- Carries a pump's bladed bell in magnetic bearings at 33,000 rpm. 300 a year.
- Depths are from the top face, on which the bell sits with a 16.02 mm spigot 6 long. Six M5 screws on a 28 mm circle hold it and reach 8.4 into the shaft.
- Touchdown bearings catch it if levitation fails: 35 bore at 22 to 29, 17 bore at 174 to 184. Play: 0.15 on the radius at both, 0.2 each way along the lower.
- Sensors read tracks 34 across at 34 to 41 and 161 to 168.
- Rings 34 across outside go on from below, the steel ones hot: magnet stacks at 46 to 66 and 136 to 156, collars between, a motor magnet of 24.06 bore at 87 to 115, and a sensor collar at 156 to 169.
- Thrust disc: 12 bore, removable, hub top at 184.2, underside at 194.4, held by an M8 x 1 nut, pulled with up to 170 N.
- Rotor weight 45 N; nitrogen, up to 120 °C.

The rings go on from below, so the shaft gets thinner downward. Their seats step by about 0.4 mm in diameter, from 24.42 to 23.22. Each hot ring grips its own seat by 0.01 mm on the radius, and all but the upper collar slide freely past the seats below. The upper collar shares the 24.02 seat with the motor magnet and the lower collar, and must pass 49 mm of it while hot: 200 K opens its bore by 0.058 mm, which leaves 0.038 mm of play on the diameter. It has to go home in one quick push. 

The upper sensor reads the shaft itself, 34 mm across. The journals are 34.7 and 16.7 mm for the touchdown play. Shoulders 10.4 mm apart, one on the shaft and one on the thrust disc's hub, leave the 10 mm bearing 0.2 mm each way.

The head is 40 mm across, for the bell's socket and six M5 threads on 28. At the foot an M8 x 1 thread takes the disc's nut. 

I turn it from heat-treated 42CrMo4 and grind seats, journals and socket in one holding, so that they run true together. I estimate the first bending mode at 760 Hz against 550 running, still to be tested.

The part in CadQuery (millimetres):

```python
"""Shaft."""

import cadquery as cq

PITCH = {3: 0.5, 4: 0.7, 5: 0.8, 6: 1, 8: 1.25, 10: 1.5, 12: 1.5, 9.73: 0.907, 13.16: 1.337}
TAP_DEPTH = {3: 7, 4: 11, 5: 12, 6: 14, 8: 16, 10: 18, 12: 11, 9.73: 10, 13.16: 12}
REGISTER = 0.005
SHRINK = 0.01
EDGE = 0.5
LEAD_IN = 1


def ring(inner, outer, height):
    return [(inner, 0), (outer, 0), (outer, height), (inner, height)]


def lifted(points, z):
    return [(r, h + z) for r, h in points]


Z_HEAD = 326
Z_BORE_END = 292
Z_CUP = 152
SENSOR_H, SHORT_H, RADIAL_H, LONG_H, MOTOR_H, OVERHANG = 7, 7, 16, 25, 24, 2
Z_UPPER_CORE = Z_BORE_END - SENSOR_H - SHORT_H - RADIAL_H
Z_MOTOR = Z_UPPER_CORE - LONG_H - MOTOR_H
Z_LOWER_CORE = Z_MOTOR - LONG_H - RADIAL_H
Z_LOWER_SENSOR = Z_LOWER_CORE - SHORT_H - SENSOR_H
AIR_GAP, TOUCH_GAP, FLOAT = 0.4, 0.15, 0.2  # at the magnets; at the touchdown bearings, across and along
CUP_H = 14
DISC_H = 6
Z_DISC = Z_CUP - CUP_H - AIR_GAP - DISC_H
UPPER_BEARING, LOWER_BEARING = (17.5, 23.5, 7), (8.5, 13, 10)  # radii and width of 61807, and of a pair of 71803
PILOT_R = 8
PILOT_H = 6
ROTOR_SCREWS = (14, 6)  # pitch radius and count
HEAD_R = 20
HEAD_H = 18
STACK_R = 17
CORE_R = 12
STOP_R = 10
DISC_SEAT = 6
NUT_M = 8
SHAFT_END, Z_DISC_HUB, Z_TARGET, HEAD_SOCKET = Z_DISC - 8.5 - Z_HEAD, Z_CUP - LOWER_BEARING[2] - FLOAT, Z_LOWER_SENSOR - 1, PILOT_H + 2
TARGET_BORE, LOWER_STACK_BORE, _, UPPER_STACK_BORE = (CORE_R + 0.2 * k for k in (-2, -1, 0, 1))  # all hot rings but the upper collar slide freely up to their own seats
SHAFT_STEPS = [(r, z - Z_HEAD) for r, z in (  # radius, and where it ends
    (NUT_M / 2, Z_DISC + 2.5), (DISC_SEAT - REGISTER, Z_DISC_HUB), (LOWER_BEARING[0] - TOUCH_GAP, Z_CUP + FLOAT), (STOP_R, Z_TARGET),
    (TARGET_BORE + SHRINK, Z_LOWER_CORE - OVERHANG), (LOWER_STACK_BORE + SHRINK, Z_LOWER_CORE + RADIAL_H + OVERHANG),
    (CORE_R + SHRINK, Z_UPPER_CORE - OVERHANG), (UPPER_STACK_BORE + SHRINK, Z_UPPER_CORE + RADIAL_H + OVERHANG),
    (STACK_R, Z_BORE_END + 3), (UPPER_BEARING[0] - TOUCH_GAP, Z_HEAD - HEAD_H), (HEAD_R, Z_HEAD))]


def shaft_section(steps, socket):
    """Low steps are led in by a cone."""
    flanks = [p for (r, z), (below, foot) in zip(steps, [(0, SHAFT_END)] + steps) for p in ((r, foot + LEAD_IN * (r - below < EDGE)), (r, z))]
    return [(0, SHAFT_END), *flanks, (socket, 0), (socket, -HEAD_SOCKET), (0, -HEAD_SOCKET)]


THREAD_RELIEF = lifted(ring(NUT_M / 2 - 0.8, NUT_M / 2, 2), SHAFT_STEPS[0][1] - 2)


def half_section(points, edge=EDGE):
    """A turned section, counter-clockwise in (r, z), with its square outer corners broken."""
    section = []
    for a, b, c in zip(points[-1:] + points, points, points[1:] + points[:1]):
        corner = cq.Vector(*b)
        before = (corner - cq.Vector(*a)).normalized()
        after = (cq.Vector(*c) - corner).normalized()
        if edge and b[0] > 0 and before.cross(after).z > 0.999:
            section += [(p.x, p.y) for p in (corner - before * edge, corner + after * edge)]
        else:
            section.append(b)
    return section


def turned(points, edge=EDGE):
    return cq.Workplane("XZ").polyline(half_section(points, edge)).close().revolve(360, (0, 0), (0, 1))


def drilled(places, d, depth):
    radius, count = places
    return cq.Workplane("XY").polarArray(radius, 0, 360, count).circle(d / 2).extrude(-depth)


def tap_drill(d):
    return round(d - PITCH[d] + 0.001, 1)


screw = 5
result = (
    turned(shaft_section(SHAFT_STEPS, PILOT_R), 0.3)
    .cut(turned(THREAD_RELIEF, 0))
    .cut(drilled(ROTOR_SCREWS, screw, TAP_DEPTH[screw]))
    .cut(drilled(ROTOR_SCREWS, tap_drill(screw), TAP_DEPTH[screw] + 2 * PITCH[screw]))
)
```
